A position sensor's wire lies along a cylinder barrel and needs a protective housing. Datum: middle of the groove in the barrel's upright flank, outward from the flank and up; mm.

- Groove: neck 4.5, lips 2 thick, 8.5 wide behind them, 5.5 deep. The housing must fit from the front and come off again, without holes in the barrel.
- Sensor tube: 4 diameter, 11.5 out and 4 up, carried in bonded plastic holders 16.8 × 15.8, centred 16 out.
- A magnet carrier passes 12.5 above the datum; its field must reach the wire.
- Length: 272.6, between an end cover and an electronics housing bonded on. That housing should use the same section and holds a board 26.6 wide and 1 thick.
- End cover: four M2 screws, 4 and 27.5 out, 6.5 up and down.
- IP65, indoor; 400 a year.

The housing must be non-magnetic and constant in section, so I extrude it in 6063-T6 and anodise it. The electronics housing can be cut from the same bar. That is why the section carries a pair of board slots.

The body is 20 mm high and reaches 32 mm out. Its top lies 2.5 mm below the passing magnet carrier. The 17 × 16 mm room takes the wire's holders with 0.1 mm a side for adhesive.

A hook runs along the back. It measures 4.1 mm over its nose, so it passes the 4.5 mm neck and then drops 1.7 mm behind the lower lip. Two M4 set screws in a fin below push against the barrel. The housing rocks about a heel at its top edge, and that draws the hook tight. Slackening the screws frees it.

M2 threads 6.5 mm deep at one end hold the cover.

The part in CadQuery (millimetres):

```python
"""Encoder profile. x runs from the end cover's end, y from the flank into the barrel (so outward is -y), z up from the groove's middle."""

import math
import cadquery as cq

PITCH = {2: 0.4, 3: 0.5, 4: 0.7, 5: 0.8, 6: 1, 8: 1.25, 10: 1.5}  # ISO 261 coarse
GROOVE_NECK = 4.5
GROOVE_LIP = 2
ENC_FROM = -137
ENC_SEAM = 140
ENC_W, ENC_H, ENC_BULGE, ENC_R, ENC_OFF = 32, 20, 1.5, 1.5, 0.7
HOOK_T, HOOK_DROP, HOOK_W, HEEL_H = 2.4, 1.7, 2.2, 2  # passes the groove's neck and drops behind its lower lip
ENC_COVER_T = 4
GASKET_GAP = 0.4
ENC_START = ENC_FROM + ENC_COVER_T + GASKET_GAP
ENC_L = ENC_SEAM - ENC_START
ENC_SCREWS = [(y, s * 6.5) for y in (-4, -27.5) for s in (-1, 1)]
ENC_THREAD = 6.5
ROOM_Y, ROOM_W, ROOM_H, WING_W, WING_H = -16, 17, 16, 24.4, 8  # the wings clear the board's cable socket, a JST GH 4.35 high
FIN_T, FIN_H, FIN_CUT, SET_Z = 4, 9, 24, -14.5  # carries the set screws
ENC_SET_X = (45, 235)
BOARD_W = 26.6
BOARD_T = 1
BOARD_PLAY = 0.3
BOARD_Z = -1.8


def span(y0, y1, z0, z1):
    """A bar of the profile's length between two pairs of limits."""
    return (
        cq.Workplane("YZ")
        .center((y0 + y1) / 2, (z0 + z1) / 2)
        .rect(y1 - y0, z1 - z0)
        .extrude(ENC_L)
    )


def tap_drill(d):
    return math.ceil(round((d - PITCH[d]) * 10, 3)) / 10


def drill_depth(depth, pitch):
    return depth + 1.6 * pitch


def tapped(d, depth):
    """A blind thread toward +x with its tapping hole."""
    core = tap_drill(d)
    floor = drill_depth(depth, PITCH[d])
    tip = floor + core / 2 / math.tan(math.radians(59))
    return (
        cq.Workplane("XY")
        .polyline([(0, 0), (0, d / 2), (depth, d / 2), (depth, core / 2), (floor, core / 2), (tip, 0)])
        .close()
        .revolve(360, (0, 0), (1, 0))
    )


def encoder_outline():
    y, z = ENC_BULGE - ENC_W, ENC_H / 2
    return (
        cq.Workplane("YZ")
        .moveTo(y, -z)
        .lineTo(-ENC_OFF, -z)
        .lineTo(-ENC_OFF, z)
        .lineTo(y, z)
        .threePointArc((-ENC_W, 0), (y, -z))
        .close()
        .extrude(ENC_L)
        .edges("|X")
        .edges("<Y")
        .fillet(ENC_R)
    )


def encoder_room():
    room = span(ROOM_Y - ROOM_W / 2, ROOM_Y + ROOM_W / 2, -ROOM_H / 2, ROOM_H / 2).edges("|X").fillet(1.5)
    wings = span(ROOM_Y - WING_W / 2, ROOM_Y + WING_W / 2, -WING_H / 2, WING_H / 2)
    slots = span(
        ROOM_Y - BOARD_W / 2 - BOARD_PLAY,
        ROOM_Y + BOARD_W / 2 + BOARD_PLAY,
        BOARD_Z,
        BOARD_Z + BOARD_T + BOARD_PLAY,
    )  # slots for the board
    return room.union(wings).union(slots)


profile = (
    encoder_outline()
    .union(span(-ENC_OFF - FIN_T, -ENC_OFF, -ENC_H / 2 - FIN_H, 0))
    .union(span(-1, 0, ENC_H / 2 - HEEL_H, ENC_H / 2))  # the set screws rock the housing about this heel, and so draw the hook tight
    .union(span(-1, GROOVE_LIP + 1, -GROOVE_NECK / 2, HOOK_T - GROOVE_NECK / 2))
    .union(
        span(GROOVE_LIP, GROOVE_LIP + HOOK_W, -GROOVE_NECK / 2 - HOOK_DROP, HOOK_T - GROOVE_NECK / 2)
        .edges("|X")
        .fillet(0.5)
    )
    .cut(encoder_room())
)

set_screws = (
    cq.Workplane("XZ")
    .pushPoints([(x, SET_Z) for x in ENC_SET_X])
    .circle(4 / 2)
    .extrude(2 * FIN_T)
)
profile = profile.cut(set_screws)

for y, z in ENC_SCREWS:
    profile = profile.cut(tapped(2, ENC_THREAD).translate((0, y, z)))

fin_cut = (
    cq.Workplane("XY", origin=(-1, -2 * FIN_T, -ENC_H / 2 - FIN_H))
    .box(FIN_CUT + 1, 2 * FIN_T + 1, FIN_H, centered=False)
)
profile = profile.cut(fin_cut)

result = profile
```
